Above a robot's sliding caster, a coil spring and an end stop share one upright steel rod. One part should seat the spring and stop the slide.

- Datum: the underside of the deck that closes the rod's upper end.
- The rod is 9.98 across.
- The slide's bearing has a flat top, 84 below the deck at rest. It must stop after rising 18.
- The spring is 20 outside and 16 inside, and stands on that bearing. At rest it must be 62 long.
- The spring pushes with up to 80 N. At the stop the part takes 220 N, half of the robot's weight (35 kg) and of a 100 N hand that leans on its head.
- The stop should not clack on steel, and the spring must not rub on the rod.
- It is slipped on from above before the deck. 120 a year.

Both jobs are distances down from the deck, so a stepped sleeve that hangs against the deck does them without a fastener. I turn it from acetal, which lands quietly and slides on the rod.

It is 66 long: 84 - 18. Its lower end is the stop. The spring's seat is a shoulder 84 - 62 = 22 below the deck. Above it the sleeve is 22 across, wider than the spring; below it is 15, which fits inside the coils with 0.5 to spare all round and keeps them off the rod. The bore is 10.2.

A 0.5 chamfer at the lower end leads it into the spring. The ring left there bears 220 N / 72 mm² = 3 MPa. It lands close round the bearing's bore, where the seal lies; to be tested. The rod keeps the slim part from buckling.

The part in build123d (millimetres):

```python
"""Stop sleeve. z = 0 is its lower end, the stop; its upper end, at z = 66, lies against the deck's underside."""

from build123d import *

WALL = 3  # the robot's skin, whose ledge lies on the deck
RIM = dict(z0=81, z1=186, half=255, lean=9.5, reach=12, rise=12)
LEDGE_Z = RIM["z1"]
PLATE = 3
DECK_TOP = LEDGE_Z - WALL
DECK_Z = DECK_TOP - PLATE
CASTER_H = 84
SLIDE_T = 6
ROD_D = 10
TRAVEL = 18
BUSH_FLANGE = (30, 6)
SEAT_D = 22
GUIDE_D = 15
CASTER_SPRING = dict(wire=2, outer=20, active_coils=11, free_length=80, fitted_length=62)  # pushes with 39 N at its fitted length
SPRING_Z = CASTER_H + SLIDE_T + BUSH_FLANGE[1]


def turned(profile):
    """The half section of a turned piece, from its corners (diameter, z)."""
    with BuildSketch(Plane.XZ) as half:
        with BuildLine():
            Polyline([(d / 2, z) for d, z in profile], close=True)
        make_face()
    return half.sketch


EDGE = 0.5
SLEEVE_Z = SPRING_Z + TRAVEL

seat, top = SPRING_Z + CASTER_SPRING["fitted_length"] - SLEEVE_Z, DECK_Z - SLEEVE_Z
with BuildPart() as sleeve:
    revolve(turned([(ROD_D + 0.2, 0), (GUIDE_D - 2 * EDGE, 0), (GUIDE_D, EDGE), (GUIDE_D, seat), (SEAT_D, seat), (SEAT_D, top), (ROD_D + 0.2, top)]))

result = sleeve.part
```
